- Backbone of a pod with one motor above and one below, at the end of a square arm.
- Datum: the motors' common axis at the arm's mid-height; x away from the aircraft, in mm.
- Bonded into the arm, 57.3 square inside, which ends at x = −54.
- Motor plates lie on its top and bottom, 57 apart. Four 7 mm pillars at x = ±45, y = ±19 hold them.
- Each motor's four screw heads, on a 36 circle, stand 2.2 out from its plate, into the core.
- Two speed controllers, 62 × 12 × 32, cool against the inside of its side walls; M3 screws at x = ±24. Each takes a keyed motor plug, 18 × 8, from outside at x = 0.
- A round fairing, 127.6 inside, surrounds it.
- Load: 72 N from the upper rotor, 43 N from the lower; 2.5 N m each.
- 600 a year.

The arm's inside and the plates' spacing both ask for a 57 mm square, so the core is sawn from square tube. Aluminium takes the controllers' heat through its side walls; the wall is 1.5 mm.

It runs from x = −116 to 52. Inboard, that gives 62 mm of bond in the arm, about one tube width. At the tube's end the moment is 115 × 54 = 6.2 N m, a couple of only 100 N over that length. Outboard, it ends just past the outer pillars, and its corners stay about 4.5 mm inside the fairing.

A 64 × 46 mm window in the top and bottom clears the motor screws' heads and gives access to the inside. It leaves 9 mm of metal before the pillar holes and a rail 5.5 mm wide along each side.

The pillar holes are 7.1 mm for bonding. Each side wall has two 3.4 mm holes for its controller and a 21 mm hole that passes the motor plug's nose.

The model, in CadQuery:

```python
"""Pod core."""

import cadquery as cq

CLEAR = {3: 3.4, 4: 4.5, 6: 6.6}
PILLAR_HOLE = 7.1
CORE, CORE_WALL, CORE_R, CORE_SPAN = 57, 1.5, 3, (-116, 52)
CORE_WINDOW = (64, 46, 5)
POD_PINS = [(x, y) for x in (-45, 45) for y in (-19, 19)]
ESC_SCREW_X = 24
PHASE_HOLE = 21


def drill(plane, points, d):
    """Holes through both walls, square to the plane."""
    return cq.Workplane(plane).pushPoints(points).circle(d / 2).extrude(CORE, both=True)


def rounded_bar(size, radius, start, end):
    return (
        cq.Workplane("YZ")
        .workplane(offset=start)
        .rect(size, size)
        .extrude(end - start)
        .edges("|X")
        .fillet(radius)
    )


def box_tube(size, wall, radius, start, end):
    bore = rounded_bar(size - 2 * wall, radius - wall, start, end)
    return rounded_bar(size, radius, start, end).cut(bore)


ESC_HOLES = [(x, 0) for x in (-ESC_SCREW_X, ESC_SCREW_X)]
PHASE_HOLES = [(0, 0)]

length, width, corner = CORE_WINDOW
window = cq.Workplane("XY").box(length, width, 2 * CORE).edges("|Z").fillet(corner)

core = (
    box_tube(CORE, CORE_WALL, CORE_R, *CORE_SPAN)
    .cut(window)
    .cut(drill("XY", POD_PINS, PILLAR_HOLE))
    .cut(drill("XZ", ESC_HOLES, CLEAR[3]))
    .cut(drill("XZ", PHASE_HOLES, PHASE_HOLE))
)

result = core
```
